A pool robot's pump sucks on this chamber, in which a filter canister hangs. Datum: pool floor, robot's middle; x right, y forward, z up, in mm.
- Canister: flange on z 224; below it x ±107, y −82 to 116, walls leaning in 2°. Floor z 42; behind y −25, z 135. Centre it within 1.
- Pump dome: 64.9 diameter at x 0, y −85, z 113; the motor block's screw posts reach z 110.5. Light pipe: 10 diameter, x −53, y −70.
- Pump tower: on z 224; screws 58 from the dome's axis, at 222°, 270° and 318°.
- Intake: 192 × 30 at y 91, shoulders at z 33.
- Chassis screws: x ±92, y −10/52, z 21. Shell screws: x ±126, y −56/62, z 236.
- Floats under the deck, with 11.2 holes: x ±87, y −124; x ±131.3, y −17/47.
- Three 48 × 52 drain flaps under the floor: x 0/±54, y 22; 4.8 holes at ±14, −20 from each centre.
- 40,000 a year.

The canister's stepped shape decides the chamber's: a deep tub in front, and a shallow one at z 113 that passes over the motor block. Walls of 2.5 mm lean 2° like the canister's, so one straight-pull injection mould in PP can form both levels.

Four ramped ribs low on the walls steer the canister to within 0.7 mm sideways and rearward, and leave the rest of the gap to the water. Forward, the front wall alone would stop it only after 1.5 mm, which is 0.5 mm more than the brief allows. Two more ribs therefore stand out 0.8 mm at the top of that wall, to leave 0.7 mm there too. At the floor they would dig into the foam gasket round the intake, which reaches almost to the wall. They run out downward into the leaning wall, so the mould still pulls straight. A 65.4 mm hole fits round the pump's dome with about 0.3 mm to spare on each side, which centres the chamber and the tower screwed to it.

A deck at the top seats the canister's flange and spreads out over the floats. These push on to six hollow pegs, 12 mm across for the 11.2 mm holes. Posts on the deck carry the shell, and four feet reach down to the chassis.

Six windows of 17 × 32 mm in the floor drain it. Bars between them support the flaps, which suction holds shut.

The part in build123d (millimetres):

```python
"""Filter well. The suction chamber round the baskets and under the pump."""

import math
from build123d import *

SIDES = (-1, 1)
DRAFT = 1.0
RIB_DRAFT, PIN_DRAFT = 0.6, 0.55
SEAT_Z = 21  # top of the chassis's screw cups, on which the feet stand
INTAKE_Y = 91
SHELL_SCREWS = [(s * 126, y) for s in SIDES for y in (-56, 62)]
SHELL_SEAT = 236
PUMP_Y = -85
DECK_R = 51.5
TOWER_SCREWS = [(58 * math.cos(math.radians(a)), PUMP_Y + 58 * math.sin(math.radians(a))) for a in (222, 270, 318)]
WELL_TOP, WELL_FLOOR, WELL_SHELF, WELL_WALL, WELL_LEAN = 224, 33, 113, 2.5, 2
WELL_X, WELL_FRONT, WELL_BACK, WELL_STEP = 116, 120, -89, -36
GUIDE_PLAY, GUIDE_RIB, GUIDE_RAMP = 0.7, 2.2, 40  # ramped ribs steer the canister's inlet over the throat
WELL_FEET = [(s * 92, y) for s in SIDES for y in (-10, 52)]
FLAP_X = (-54, 0, 54)
FLAP_Y = 22
PEG_D = 4.6
PEG_HEIGHT = 1.25
FLAP_HOLES = [(s * 14, -20) for s in SIDES]
REAR_FLOAT, SIDE_FLOAT = ((87, -124), (64, 66, 115), [0]), ((131.3, 15), (28, 130, 90), [-32, 32])  # middle, sizes, y of its pegs
FLOAT_PEG = 12
BASKET_X = 107
BASKET_FRONT = 116
BASKET_STEP = -25
GRIP_SLOT = (96, 21)
THROAT_L = 192
THROAT_W = 30
PUMP_MOTOR_D = 56
WINDOW_AT = (-53, -70)
BIG_PILOT = 3.1
BIG_BOSS = 8.4
SMALL_PILOT = 2.3
SMALL_BOSS = 6.4
REAR_VIEW = Plane.XZ  # sketched in x, z; it grows along -y


def tan(degrees):
    return math.tan(math.radians(degrees))


def rect(x0, x1, y0, y1):
    x0, x1 = sorted((x0, x1))
    y0, y1 = sorted((y0, y1))
    return [(x0, y0), (x1, y0), (x1, y1), (x0, y1)]


def around(x, y, width, height):
    return rect(x - width / 2, x + width / 2, y - height / 2, y + height / 2)


def both(half):
    """A symmetric outline from its right half, listed from the bottom up."""
    return [*half, *((-x, y) for x, y in reversed(half))]


def outline_edges(points, z=0, inset=0, r=0):
    """The closed outline through points at height z, set in by inset, its corners rounded by r."""
    points = [Vector(*p) for p in points]
    if sum(a.cross(b).Z for a, b in zip(points, points[1:] + points[:1])) < 0:
        points.reverse()
    corners = []
    for a, b, c in zip(points[-1:] + points[:-1], points, points[1:] + points[:1]):
        u, v = (b - a).normalized(), (c - b).normalized()
        turn, middle = math.atan2(u.cross(v).Z, u.dot(v)), Vector(-u.Y - v.Y, u.X + v.X).normalized()
        b = b + middle * (inset / math.cos(turn / 2)) + Vector(0, 0, z)
        radius = r and max(r - math.copysign(1, turn) * inset, 0.6)
        run, rise = radius * abs(math.tan(turn / 2)), math.copysign(radius / math.cos(turn / 2) - radius, turn)
        corners.append((b - u * run, b + middle * rise, b + v * run))
    edges = []
    for this, after in zip(corners, corners[1:] + corners[:1]):
        edges += [Edge.make_three_point_arc(*this)] if r else []
        edges.append(Edge.make_line(this[2], after[0]))
    return edges


def outline(*sizes, **more):
    return Wire(outline_edges(*sizes, **more))


def drafted_face(a, b):
    """The plane or cone between two matching edges."""
    if a.geom_type == GeomType.LINE:
        return Face(Wire.make_polygon([a @ 0, a @ 1, b @ 1, b @ 0]))
    if (a.arc_center - b.arc_center).cross(a.normal()).length > 1e-6:
        return Face.make_surface_from_curves(a, b)
    return Face.revolve(Edge.make_line(a @ 0, b @ 0), math.degrees(a.length / a.radius), Axis(a.arc_center, (a % 0).cross(a % 0.5)))


def pad(points, z0, z1, draft=0, r=0, inset=0, on=Plane.XY):
    """An outline extruded from z0 to z1 of the plane on; its walls lean in by draft toward z1."""
    base, top = outline_edges(points, z0, inset, r), outline_edges(points, z1, inset + abs(z1 - z0) * tan(draft), r)
    return Solid(Shell([Face(Wire(base)), Face(Wire(top)), *map(drafted_face, base, top)])).moved(on.location)


def post(d, z0, z1, at=(0, 0), draft=0, on=Plane.XY):
    """A round boss or hole of diameter d at z0; it narrows by draft toward z1."""
    base, high = Plane((*at, z0), x_dir=(1, 0, 0), z_dir=(0, 0, z1 - z0)), abs(z1 - z0)
    solid = Solid.make_cone(d / 2, d / 2 - high * tan(draft), high, base) if draft else Solid.make_cylinder(d / 2, high, base)
    return solid.moved(on.location)


def pilot(d, mouth, end, at, on=Plane.XY):
    """The cored hole in which a screw forms its thread."""
    return post(d, mouth, end, at, PIN_DRAFT, on)


def cut(*solids):
    add(list(solids), mode=Mode.SUBTRACT)


def keep(solid):
    add(solid, mode=Mode.INTERSECT)


def well_body(inset=0):
    with BuildPart() as body:
        add(pad(rect(-WELL_X, WELL_X, WELL_STEP, WELL_FRONT), WELL_TOP, WELL_FLOOR + inset, WELL_LEAN, 14, inset))
        add(pad(rect(-WELL_X, WELL_X, WELL_BACK, 40), WELL_TOP, WELL_SHELF + inset, WELL_LEAN, 14, inset))
        add(post(2 * (DECK_R - inset), WELL_TOP, WELL_SHELF + inset, (0, PUMP_Y), WELL_LEAN))
    return body.part


def float_pegs(inset=0):
    places = [(s * x, y + along) for (x, y), _, pegs in (REAR_FLOAT, SIDE_FLOAT) for along in pegs for s in SIDES]
    return [post(FLOAT_PEG - 2 * inset, WELL_TOP, WELL_TOP - 42 + inset, at, RIB_DRAFT) for at in places]


def drain_pegs():
    return [(x + u, FLAP_Y + v) for x in FLAP_X for u, v in FLAP_HOLES]


def guide_rib(at, way, z0, z1, depth):
    """A rib on a wall that leans like the well's. It stands out by depth toward the angle way at z0, and runs out into the wall at z1."""
    lean, up = -abs(z1 - z0) * tan(WELL_LEAN), math.copysign(1, z1 - z0)
    profile = [(-1, z0), (depth, z0), (depth - 0.4 * GUIDE_RAMP * tan(WELL_LEAN), z1 - up * 0.6 * abs(z1 - z0)), (lean - 0.2, z1), (lean - 1, z1)]
    with BuildPart() as rib:
        add(pad(profile, -5, 5, on=REAR_VIEW))
        keep(pad(around(0, 0, 40, GUIDE_RIB), z0, z1, PIN_DRAFT))
    return rib.part.moved(Pos(*at) * Rot(0, 0, way))


def well_guides():
    floor = WELL_FLOOR + WELL_WALL
    inset = WELL_WALL + (WELL_TOP - floor) * tan(WELL_LEAN)
    sides = [guide_rib((s * (WELL_X - inset), 30), 90 + 90 * s, floor, floor + 1.4 * GUIDE_RAMP, WELL_X - WELL_WALL - BASKET_X - GUIDE_PLAY) for s in SIDES]
    # The front pair sits at the top, clear of the gasket round the intake, and runs out downward into the leaning wall
    front = [pad(around(s * 70, 0, GUIDE_RIB, 0)[:1] and rect(s * 70 - GUIDE_RIB / 2, s * 70 + GUIDE_RIB / 2, BASKET_FRONT + GUIDE_PLAY, WELL_FRONT - WELL_WALL + 0.5), WELL_TOP, WELL_TOP - GUIDE_RAMP, -PIN_DRAFT) for s in SIDES]
    return sides + front + [guide_rib((s * 70, WELL_STEP + inset), 90, floor, floor + 1.4 * GUIDE_RAMP, BASKET_STEP - WELL_STEP - WELL_WALL - GUIDE_PLAY) for s in SIDES]


deck = WELL_TOP - WELL_WALL
with BuildPart() as well:
    add(well_body())
    with BuildSketch(Plane.XY.offset(deck)):
        add(Face(outline(both([(104, -149), (WELL_X + 3, -98), (WELL_X + 3, WELL_FRONT + 3)]), r=12)))
        with Locations([(x - math.copysign(5, x), y) for x, y in SHELL_SCREWS]):
            SlotCenterToCenter(10, 13)
        with Locations((0, SIDE_FLOAT[0][1])):  # wings over the side floats
            RectangleRounded(2 * SIDE_FLOAT[0][0] + 18, 116, 8)
        with Locations((0, WELL_FRONT + 10.3)):  # room for the fingers in the canister's grip
            RectangleRounded(GRIP_SLOT[0] + 6, 20, 2, mode=Mode.SUBTRACT)
    extrude(amount=WELL_WALL)
    cut(well_body(WELL_WALL))
    add(well_guides())
    add([post(BIG_BOSS, WELL_TOP, SHELL_SEAT, at, RIB_DRAFT) for at in SHELL_SCREWS])
    add([post(SMALL_BOSS, deck, deck - 6, at, RIB_DRAFT) for at in TOWER_SCREWS])
    add([post(BIG_BOSS, WELL_FLOOR, SEAT_Z, at, RIB_DRAFT) for at in WELL_FEET])
    add(float_pegs())
    cut(*float_pegs(2), *(pilot(BIG_PILOT, SHELL_SEAT, deck, at) for at in SHELL_SCREWS), *(post(SMALL_PILOT, deck - 6, WELL_TOP, at) for at in TOWER_SCREWS))
    cut(*(pilot(BIG_PILOT, SEAT_Z, WELL_FLOOR + 0.5, at) for at in WELL_FEET))
    with BuildSketch(Plane.XY.offset(WELL_FLOOR)):
        with Locations((0, INTAKE_Y)):
            RectangleRounded(THROAT_L + 0.8, THROAT_W + 1, 5.4)
        with Locations([(x + d, FLAP_Y + 5) for x in FLAP_X for d in (-10, 10)]):
            RectangleRounded(17, 32, 3)
    extrude(amount=WELL_WALL, mode=Mode.SUBTRACT)
    for at in drain_pegs():
        add([post(PEG_D, WELL_FLOOR, WELL_FLOOR - PEG_HEIGHT, at), post(SMALL_BOSS, WELL_FLOOR + 1, WELL_FLOOR + 7.5, at, DRAFT)])
        cut(pilot(SMALL_PILOT, WELL_FLOOR - PEG_HEIGHT, WELL_FLOOR + 7.5, at))
    # The motor's dome centres the well, and so the tower round the propeller
    cut(post(PUMP_MOTOR_D + 9.4, WELL_SHELF, WELL_SHELF + WELL_WALL, (0, PUMP_Y)), post(11, WELL_SHELF, WELL_SHELF + WELL_WALL, WINDOW_AT))

result = well.part
```
